Lid for the terminal box of a pump motor. It keeps acid splashes and fumes off live 200 V terminals, and comes off for wiring.

Take the centre of the box's underside as the datum; "back" is toward the conduit entry.

- The box ends in a sloping rim: 27 mm up at the centre, rising 25° toward the back.
- Four M4 threads in that rim, 83 mm apart along the slope and 56 mm across.
- A 1 mm rubber gasket lies on the rim and is squeezed to 0.8 mm. Seen from above, it runs from 26.5 to 33.5 mm out at the sides, 39.5 to 45 mm at the front and 26.5 to 32 mm at the back, with ears out to 44 mm for the rear screws.
- Terminal screws stand 20 mm up, 21 mm forward. The leads loop up to about 30 mm, and the supply wires need room too.

6,000 a year.

With the rim sloping, the lid has to supply the height that the box lacks at the front. It is a wedge-shaped tub, about 37 mm deep at the front and 5 mm at the back, under a level top. Die-casting in A380 forms this uneven depth together with a flat, stiff rim, and paint protects it from fumes.

The inside of the top lies 43.5 mm above the datum. That leaves about 13 mm over the looped leads, and 23 mm over the terminal screws for the supply wires.

Top, walls and rim are all 2.5 mm thick, so the casting cools evenly, and the walls have 1.5° of draft. The rim follows the gasket's outer edge, so the rubber is pressed over its whole width.

Four 4.5 mm holes pass the M4 screws. The tub's front corners are cut back, because square corners would stand where the front screw heads go. The rear holes sit in two ears behind the tub.

CAD program (CadQuery, mm):

```python
"""Box lid."""

import cadquery as cq

M4_CLEAR = 4.5
BOX_HALF = 28
BOX_FRONT = 41
BOX_H = 46
BOX_WALL = 2.5
LID_T = 2.5
SPLIT_H, SPLIT_ANGLE, LID_PITCH, BOX_DRAFT = 27, 25, (83, 56), 1.5
GASKET_GAP = 0.8
SPLIT = cq.Plane(cq.Location((0, 0, SPLIT_H), (0, -SPLIT_ANGLE, 0)))


def outline(*corners):
    """A face through corners (x, y, fillet radius)."""
    points = [c[:2] for c in corners]
    sketch = cq.Sketch().polygon(points + points[:1])
    for x, y, radius in corners:
        sketch = sketch.vertices(cq.selectors.NearestToPointSelector((x, y, 0))).fillet(radius).reset()
    return sketch


def box_plan(grow=0):
    half, front = BOX_HALF + grow, BOX_FRONT + grow
    side = [(half, half), (-26 - grow / 3, half), (-front, 16 + grow / 2)]
    return [(x, y, 5 + grow) for x, y in side + [(x, -y) for x, y in side[::-1]]]


def rim_plan():
    half, front, rear, ear = BOX_HALF + 5.5, BOX_FRONT + 4, BOX_HALF + 4, BOX_HALF + 16
    side = [(rear, 20, 3), (ear, 22, 5), (ear, half, 5), (-front, half, 6)]
    return side + [(x, -y, r) for x, y, r in side[::-1]]


def below_split(offset):
    """Everything below the split plane raised by offset."""
    return cq.Workplane(SPLIT).workplane(offset=offset).rect(300, 300).extrude(-150)


cast = False

# The lid is drafted from its top downwards
top = cq.Workplane(cq.Plane(origin=(0, 0, BOX_H), xDir=(1, 0, 0), normal=(0, 0, -1)))

tub = (
    top.placeSketch(outline(*box_plan()))
    .extrude(BOX_H, taper=-BOX_DRAFT)
    .faces(">Z")
    .edges()
    .fillet(3.5)
)
rim = (
    top.workplane(offset=-6)
    .placeSketch(outline(*rim_plan()))
    .extrude(BOX_H + 12, taper=-0.7)
    .intersect(below_split(GASKET_GAP + LID_T))
)
room = (
    top.workplane(offset=LID_T)
    .placeSketch(outline(*box_plan(0.1 - BOX_WALL)))
    .extrude(BOX_H, taper=-BOX_DRAFT)
    .faces(">Z")
    .edges()
    .fillet(0.5)
)

lid = tub.union(rim).cut(room).cut(below_split(GASKET_GAP))
if not cast:
    screws = (
        cq.Workplane(SPLIT)
        .workplane(offset=GASKET_GAP)
        .rarray(*LID_PITCH, 2, 2)
        .circle(M4_CLEAR / 2)
        .extrude(LID_T)
    )
    lid = lid.cut(screws)

result = lid
```
